- Floor of a portable generator: ties engine and inverter to two side shells, and closes the 132×330 mm opening in their floor.
- Datum: middle of the underside; x across, y rearward, z up.
- Engine: four Ø30 rubber mounts at x ±96, y −33 and 127, z 26; each has an M6 stud, 12 long, pointing down.
- Inverter: two feet with M6 threads at x ±112, y −186, z 26.
- Shells: screw seats facing inward at x ±136.2, y 0 and ±173, z 15.5, for M6.
- Rubber feet: M6 screws from below at x ±96, y ±168.
- Oil drains through a Ø32 opening at 0/69, which a rubber plug shuts in use. Two 6 mm hoses leave at 56/−60 and 56/−72 and must be gripped.
- Cable clips for 2 to 3 mm edges: y −100, x ±32, x ±96.
- Room: x ±137, narrowing from y ±187 to x ±110 at y ±231.
- Carrying load 280 N. Rain, petrol, oil.
- 30,000 a year.

The tray has to carry engine and inverter, so I mould it in polypropylene with 30% glass: stiff, and not harmed by dripping oil. Six side screws share 280 N, or 47 N each.

- **Pan.** The floor is 3 mm thick inside a 26 mm high rim, 248 by 456 mm. Its corners are cut off because the shells narrow there.
- **Ribs.** Six run across and four along, 11 mm high. Six of them pass through the bosses of mounts and feet and so join them directly. Their thickness falls from 2.4 mm at the root to 2.0 mm at the top, which suits the cable clips.
- **Mount seats.** Each is a hollow boss, open below for the nut, with a 4 mm top. A steel sleeve with a 0.8 mm flange keeps the nut from crushing it. Of the 12 mm stud, 7.2 mm is left for a 6 mm nut.
- **Side bosses.** They bridge the gap from rim to shell and hold threaded inserts. Two slides in the mould form them.
- **Hose holes.** At 5.8 mm they grip the 6 mm hoses.
- **Drainage.** Rim and ribs part the floor into 35 closed fields, and hoses, screws and the oil plug fill its other holes. Without drains, rain and leaked petrol could fill each field 11 mm deep and then stand 23 mm deep, up to the rim, under the engine, where petrol may catch fire. So each field has a hole through the floor. At 8 mm it is plainly wider than the hose holes, and nobody takes one for the other. Twenty of the fields lie outside the shells' opening; what they let through runs to it over the shells' floor, which falls 1° toward the middle.

The model, in CadQuery:

```python
"""Base tray. Its underside lies at z = 22 here, so heights are 22 more than in the brief."""

import cadquery as cq

DRAFT = 1  # degrees, mouldings
ROOT_R = 0.8  # the edge of the pan's floor is rounded with twice this
SIDES = (1, -1)
LIMITER = (6.4, 8)
LIMITER_HOLE = LIMITER[1] - 0.15
WALL = 2.8
BASE_SCREWS = [(y, 37.5) for y in (-173, 0, 173)]
BASE_SEAT_X = 139
FOOT_AT = (96, 168)
FEET = [(sx * FOOT_AT[0], sy * FOOT_AT[1]) for sx in SIDES for sy in SIDES]
TRAY_Z, TRAY_TOP, TRAY_FLOOR, TRAY_PAD = 22, 48, 3, 4
TRAY_EDGE = [(102, -228, 8), (124, -200, 8), (124, 200, 8), (102, 228, 8)]
TRAY_RIB, LEAD_RIB_Y, TRAY_RIB_X = (2.4, 11), -100, 32  # thick, high; the harnesses cross the floor on clips on the ribs
DRAINS, DRAIN_HOLE = [(56, -60), (56, -72)], 5.8  # the holes grip the overflow and drain hoses, which leave here, through the opening in the shells' floor
OIL_HATCH_D = 32  # under the engine's drain plug
FIELD_DRAINS = [(x, y) for x in (-108, -50, 0, 50, 108) for y in (-205, -130, -85, 10, 100, 150, 205)]  # one in each field between the ribs
FIELD_DRAIN_D = 8  # plainly wider than the hose holes
CRANK_Y = 55
OIL_DRAIN = (0, 14)
OIL_HATCH = (OIL_DRAIN[0], CRANK_Y + OIL_DRAIN[1])
MOUNT_D = 30
BEARER_Y = -8
MOUNT_X = 96
MOUNT_PITCH = 160
MOUNTS = [(sx * MOUNT_X, CRANK_Y + BEARER_Y + sy * MOUNT_PITCH / 2) for sx in SIDES for sy in SIDES]
SINK_Y = (-228, -204, -176)
INVERTER_BOLTS = [(s * 112, SINK_Y[2] - 10) for s in SIDES]


def both(half):
    """The corners of a right half, from the bottom up, and their mirror image."""
    return [*half, *((-x, y) for x, y in reversed(half))]


def level(z):
    return cq.Workplane("XY", origin=(0, 0, z))


floor, side = TRAY_Z + TRAY_FLOOR, TRAY_EDGE[1][0]
corners = both([(x, y) for x, y, _ in TRAY_EDGE])
edge = cq.Wire.makePolygon([(x, y, TRAY_TOP) for x, y in corners], close=True)
edge = edge.fillet(TRAY_EDGE[0][2], edge.Vertices())

# The tray, hollowed from above
body = level(TRAY_TOP).add(edge).toPending().extrude(TRAY_Z - TRAY_TOP, taper=DRAFT)
tub = (
    level(TRAY_TOP)
    .add(edge)
    .toPending()
    .offset2D(-3)
    .extrude(floor - TRAY_TOP, taper=DRAFT)
    .faces("<Z")
    .edges()
    .fillet(2 * ROOT_R)
)
body = body.cut(tub)

# Ribs across and along the floor
cross_ribs = (
    level(floor)
    .pushPoints([(0, y) for y in (FEET[1][1], LEAD_RIB_Y, MOUNTS[1][1], 47, MOUNTS[0][1], FEET[0][1])])
    .rect(2 * side - 4, TRAY_RIB[0])
    .extrude(TRAY_RIB[1], taper=DRAFT)
)
long_ribs = (
    level(floor)
    .pushPoints([(x, 0) for x in (-MOUNT_X, -TRAY_RIB_X, TRAY_RIB_X, MOUNT_X)])
    .rect(TRAY_RIB[0], 2 * TRAY_EDGE[-1][1] - 4)
    .extrude(TRAY_RIB[1], taper=DRAFT)
)
body = body.union(cross_ribs).union(long_ribs)

# Bosses for the mounts, the inverter's bolts and the feet
bosses = (
    level(floor)
    .pushPoints(MOUNTS)
    .circle((MOUNT_D + 3) / 2)
    .pushPoints(INVERTER_BOLTS)
    .circle(22 / 2)
    .extrude(TRAY_TOP - floor, taper=DRAFT)
)
foot_bosses = level(floor).pushPoints(FEET).circle(13 / 2).extrude(12, taper=DRAFT)
body = body.union(bosses).union(foot_bosses)

# Screw bosses on the sides
for s in SIDES:
    seats = (
        cq.Workplane("YZ", origin=(s * (side - 2.5), 0, 0))
        .pushPoints(BASE_SCREWS)
        .circle(13 / 2)
        .extrude(s * (BASE_SEAT_X - WALL - side + 2.5), taper=DRAFT)
    )
    bores = (
        cq.Workplane("YZ", origin=(s * (side - 4), 0, 0))
        .pushPoints(BASE_SCREWS)
        .circle(7 / 2)
        .extrude(s * (BASE_SEAT_X - side + 4))
    )
    body = body.union(seats).cut(bores)

# Wells under the mounts and the inverter's bolts
tray_wells = (
    level(TRAY_Z)
    .pushPoints(MOUNTS)
    .circle((MOUNT_D - 3) / 2)
    .pushPoints(INVERTER_BOLTS)
    .circle(16.5 / 2)
    .extrude(TRAY_TOP - TRAY_PAD - TRAY_Z, taper=DRAFT)
)
body = body.cut(tray_wells)

# Holes through the floor and the pads
holes = (
    level(TRAY_Z)
    .pushPoints(MOUNTS + INVERTER_BOLTS)
    .circle(LIMITER_HOLE / 2)
    .pushPoints(FEET)
    .circle(7 / 2)
    .pushPoints(DRAINS)
    .circle(DRAIN_HOLE / 2)
    .pushPoints([OIL_HATCH])
    .circle(OIL_HATCH_D / 2)
    .pushPoints(FIELD_DRAINS)
    .circle(FIELD_DRAIN_D / 2)
    .extrude(TRAY_TOP - TRAY_Z)
)
result = body.cut(holes)
```
